Two 1.5 mm plastic half shells meet along the top of a drone's nose. Something must tie them together from inside and line up their edges.

Requirements (x left, y aft, z up from the wing's leading edge, mm):
- The edges meet at x = 0 with a gap of 0.18.
- The shells' outer crown passes z -117 at y -275, z -88 at y -235 and z -48 at y -170, and is curved across as well.
- A nose fitting ends at y -265.1, and a frame begins at y -206. The part fits between them.
- The left shell is in place first; the right one closes over the part afterwards.
- Air pressure at 30 m/s pulls the seam open with about 3 N over this length.
- -10 to 40 °C. Yearly need: 100.

The strip has to follow a crown that rises and curves both ways, so a flat strip would touch it only in places. Sintered nylon takes the shells' inner shape directly and needs no tool.

It is 16 mm wide: 8 mm is bonded to the left shell, and 8 mm stands out as a ledge for the right one. Over its 58 mm in y the strip climbs 40 mm, so it is 70 mm long and each side has some 560 mm² of lap. 3 N is nothing to that; the width serves alignment. A wall of 1 mm is enough, for the shells back it.

The outer face lies 0.15 mm inside the shells, for the epoxy. A groove 6 mm wide and 0.2 mm deep along the middle holds a bead under the seam. The strip stops 0.5 mm or more short of both neighbours, so it can't hold them apart.

The part in build123d (millimetres):

```python
"""Seam strip A. Half of it is bonded into the left shell; the right shell closes over the other half."""

import functools
import math
from build123d import *

BOND = 0.15  # epoxy line
PLY = 3
HULL = [
    (-310, 48, -237, -189, -141),
    (-275, 63, -250, -186, -117),
    (-235, 77, -260, -182, -88),
    (-170, 90, -273, -180, -48),
    (-90, 93, -281, -182, -18),
    (-10, 89, -285, -188, -8),
    (70, 79, -282, -196, -38),
    (140, 61, -267, -201, -95),
    (190, 43, -249, -202, -135),
    (240, 29, -236, -203, -166),
    (310, 26, -233, -204, -176),
    (450, 24, -231, -205, -179),
    (760, 21, -230, -206, -182),
    (900, 20, -230, -206, -182),
]
PYLON_NOSE, PYLON_RAKE, PYLON_TAIL, PYLON_HALF = -8, 0.9, 236, 42  # leading edge at the wing and its run per mm, trailing edge, half thickness
PYLON_FOOT, PYLON_BLEND = -190, 40
HULL_CUTS = [(0, -330, 0), (4, -262, 0), (8, -184, 0), (12, -106, 0), (16, -45, 4), (20, 5, 13), (24, 48, 22), (28, 88, 29), (32, 120, 33), (36, 158, 36), (40, 195, 37), (44, 222, 34), (48, 272, 18), (52, 390, 0), (56, 540, 0), (60, 690, 0), (63, 802, 0)]
BOOM_Z = -205
HULL_REAR = 725
HULL_WALL = 1.5
SEAT = HULL_WALL + BOND
FRONT_FRAME = -203
REAR_FRAME = 108
BOOM_FRAME = 203
BOOM_RING = 483
BELLY = (-95, 85, -300, -270, 6)  # notch for the belly pan
BELLY_LAP = 7
LEG_NOTCH = (-263, -213, -280, -231, 6)
END_PLAY = 0.5
SADDLE_LOW, SADDLE_FRONT = -28, -40
SEAM_W, SEAM_T = 16, 1
SEAM_GROOVE = (6, 0.2)  # for the bead of epoxy under the seam
SEAM_STRIPS = {
    "A": (LEG_NOTCH[0] - 2, FRONT_FRAME - PLY, BOOM_Z, 0),
    "B": (FRONT_FRAME, SADDLE_FRONT, BOOM_Z, 0),
    "C": (BOOM_FRAME, BOOM_RING - PLY, BOOM_Z, SADDLE_LOW),
    "D": (BOOM_RING, HULL_REAR - 20, BOOM_Z, 0),
    "E": (FRONT_FRAME, BELLY[0] - BELLY_LAP, -300, BOOM_Z),
    "F": (REAR_FRAME, BOOM_FRAME - PLY, -300, BOOM_Z),
    "G": (BOOM_FRAME, BOOM_RING - PLY, -300, BOOM_Z),
    "H": (BOOM_RING, HULL_REAR - 20, -300, BOOM_Z),
}


def sin(degrees):
    return math.sin(math.radians(degrees))


def cos(degrees):
    return math.cos(math.radians(degrees))


def box(x0, x1, y0, y1, z0, z1):
    return Solid.make_box(abs(x1 - x0), abs(y1 - y0), abs(z1 - z0), Plane((min(x0, x1), min(y0, y1), min(z0, z1))))


def join(*solids):
    for solid in solids:
        add(solid, clean=False)


def take(*solids):
    add(list(solids), mode=Mode.SUBTRACT, clean=False)


def along(rows, s):
    """The row at station s, on smooth curves through the given rows."""
    k = max(0, min(len(rows) - 2, sum(r[0] <= s for r in rows) - 1))
    before, a, b, after = rows[max(k - 1, 0)], rows[k], rows[k + 1], rows[min(k + 2, len(rows) - 1)]
    h = b[0] - a[0]
    t = (s - a[0]) / h

    def slope(p, q, r, i):
        if p is q or q is r:
            return (r[i] - p[i]) / (r[0] - p[0])
        return ((q[i] - p[i]) / (q[0] - p[0]) * (r[0] - q[0]) + (r[i] - q[i]) / (r[0] - q[0]) * (q[0] - p[0])) / (r[0] - p[0])

    return [(1 + 2 * t) * (1 - t) ** 2 * a[i] + t * t * (3 - 2 * t) * b[i] + h * t * (1 - t) * ((1 - t) * slope(before, a, b, i) - t * slope(a, b, after, i)) for i in range(1, len(a))]


def girth(y, z):
    """The square of the fuselage's half width: an egg-shaped pod and boom, blended into the pylon. Negative outside the side view."""
    half, keel, widest, crown = along(HULL, y)
    pod = half**2 * (1 - ((z - widest) / ((crown if z > widest else keel) - widest)) ** 2)
    nose = PYLON_NOSE + PYLON_RAKE * z
    u = min((y - nose) / (PYLON_TAIL - nose), 1.3)
    pylon = PYLON_HALF**2 * u * (1 - u) * (1 - 0.7 * min(u, 1)) / 0.174 - max(PYLON_FOOT - z, 0) ** 2 - 2 * max(z, 0) ** 2
    blend = max(1 - abs(pod - pylon) / PYLON_BLEND**2, 0)
    return max(pod, pylon) + blend**3 * PYLON_BLEND**2 / 6


def on_hull(y, z, side=1):
    """The point of the fuselage's flank at y and z, and the way that it looks."""
    x = side * math.sqrt(max(girth(y, z), 0))
    return Vector(x, y, z), Vector(x, (girth(y - 0.1, z) - girth(y + 0.1, z)) / 0.4, (girth(y, z - 0.1) - girth(y, z + 0.1)) / 0.4).normalized()


@functools.cache
def hull_section(y, lean, count=28):
    """Points and normals from keel to crown on the left half of a section."""
    spot = lambda s: (y + s * sin(lean), BOOM_Z + s * cos(lean))
    ends = []
    for step in (-4, 4):
        s = 0
        for _ in range(24):
            while girth(*spot(s + step)) > 0:
                s += step
            step /= 2
        ends.append(s + 4 * step)
    return [on_hull(*spot(ends[0] + (ends[1] - ends[0]) * (1 - cos(180 * k / count)) / 2)) for k in range(count + 1)]


def both_sides(left):
    """A closed outline from its left half."""
    steps = list(range(len(left)))
    return Wire([Edge.make_spline(left, parameters=steps), Edge.make_spline([Vector(-p.X, p.Y, p.Z) for p in left[::-1]], parameters=steps)])


@functools.cache
def hull(depth=0.0):
    """Pod, pylon and boom as one solid, depth under the outer face."""
    wires, last = [], HULL_CUTS[-1][0]
    for k in range(last + 1):
        y, lean = along(HULL_CUTS, k)
        left = [point - normal * depth for point, normal in hull_section(y, lean)]
        wires.append(both_sides([Vector(p.X, y, p.Z) for p in left] if k in (0, last) else left))
    return Solid.make_loft(wires)


letter = "A"

y0, y1, z0, z1 = SEAM_STRIPS[letter]
with BuildPart() as strip:
    join(hull(SEAT) & box(-SEAM_W / 2, SEAM_W / 2, y0 + END_PLAY, y1 - END_PLAY, z0, z1 - END_PLAY))
    take(hull(SEAT + SEAM_T))
    take(box(-SEAM_GROOVE[0] / 2, SEAM_GROOVE[0] / 2, y0, y1, z0, z1) - hull(SEAT + SEAM_GROOVE[1]))

result = strip.part
```
